- Under a robot arm's elbow, a vacuum tube and a sensor lead lie in a flat spiral that takes up the joint's twist. This piece encloses them.
- Datum: the arm's underside, on the elbow's axis.
- It goes round a steel flange, 66 mm across and 8 mm thick, against the arm. The flange has three radial M3 threads, 120° apart, 4.5 mm below the datum.
- The leads come down the middle and return upward at 27 mm radius. The spiral reaches 28 mm radius and needs about 14 mm of height below the flange.
- The body's top comes within 51.5 mm of the datum; 25 mm must stay free for fingers.
- A turret's side, with screw heads, passes 45 mm from the axis.
- No load but a knock.
- 150 a year.

Finger room sets the depth: the cup may hang at most 26.5 mm below the arm. I make it 24 mm deep and hang it 0.2 mm below the arm. That leaves 27.3 mm.

It is a plain pot of 6061-T6, turned from a slice of bar and hollowed on the mill. A drawn pot would need a tool that 150 a year hardly repays.

The inside is 66.2 mm across and slips over the flange with 0.2 mm of play. It is 22 mm deep, so 14.2 mm remain below the flange for the spiral. The floor is 2 mm thick and the wall 1.9 mm. At 70 mm outside, the cup passes the turret with 10 mm to spare.

Three 3.4 mm holes in the wall match the flange's threads, so the cup comes off downward without touching the joint.

CAD program (build123d, mm):

```python
"""Elbow cup. Slips over the flange of the elbow's post. Origin on the elbow's axis, level with the cup's rim, 0.2 below the arm's underside."""

import math
from build123d import *

CLEARANCE = {3: 3.4, 4: 4.5, 5: 5.5, 6: 6.6, 8: 9.0}  # ISO 273 medium
SHELL_PLAY = 0.2
ELBOW_FLANGE_D = 66
CUP_D, CUP_L, CUP_FLOOR, CUP_DROP, CUP_SCREW_DOWN = 70, 24, 2, 0.2, 4.5  # holds the leads' spiral, and stays 27 above the top plate for fingers
UP = (0, 0, 1)


def polar(radius, degrees):
    return radius * math.cos(math.radians(degrees)), radius * math.sin(math.radians(degrees))


def facing(points, out=UP):
    """Places on a face, with z pointing out of it."""
    return [Location(Plane(origin=p, z_dir=out)) for p in points]


def turned(outline):
    """The half section of a round piece, from (diameter, z) corners; a third figure chamfers that corner."""
    corners = []
    for before, here, after in zip([outline[-1], *outline], outline, [*outline[1:], outline[0]]):
        point = Vector(here[0] / 2, here[1])
        if len(here) == 3:
            corners += [point + (Vector(other[0] / 2, other[1]) - point).normalized() * here[2] for other in (before, after)]
        else:
            corners.append(point)
    return [(p.X, p.Y) for p in corners]


def revolved(outline):
    with BuildPart() as piece:
        with BuildSketch(Plane.XZ):
            Polygon(*turned(outline), align=None)
        revolve(axis=Axis.Z)
    return piece.part


def cut_holes(points, out, steps):
    """Cuts a hole whose wall runs through steps of (diameter, depth) at each point."""
    cutter = revolved([(0, 0), *((d, -depth) for d, depth in steps), *([(0, -steps[-1][1])] if steps[-1][0] else [])])
    with Locations(*facing(points, out)):
        add(cutter, mode=Mode.SUBTRACT)


def plain_holes(points, d, depth, out=UP):
    cut_holes(points, out, [(d, 0), (d, depth)])


CUP_ANGLES = range(0, 360, 120)
ELBOW_CUP = [(0, -CUP_L), (CUP_D, -CUP_L, 1), (CUP_D, 0, 0.3), (0, 0)]

with BuildPart() as cup:
    add(revolved(ELBOW_CUP))
    plain_holes([(0, 0, 0)], ELBOW_FLANGE_D + SHELL_PLAY, CUP_L - CUP_FLOOR)
    for angle in CUP_ANGLES:
        plain_holes([(*polar(CUP_D / 2, angle), CUP_DROP - CUP_SCREW_DOWN)], CLEARANCE[3], 4, (*polar(1, angle), 0))

result = cup.part
```
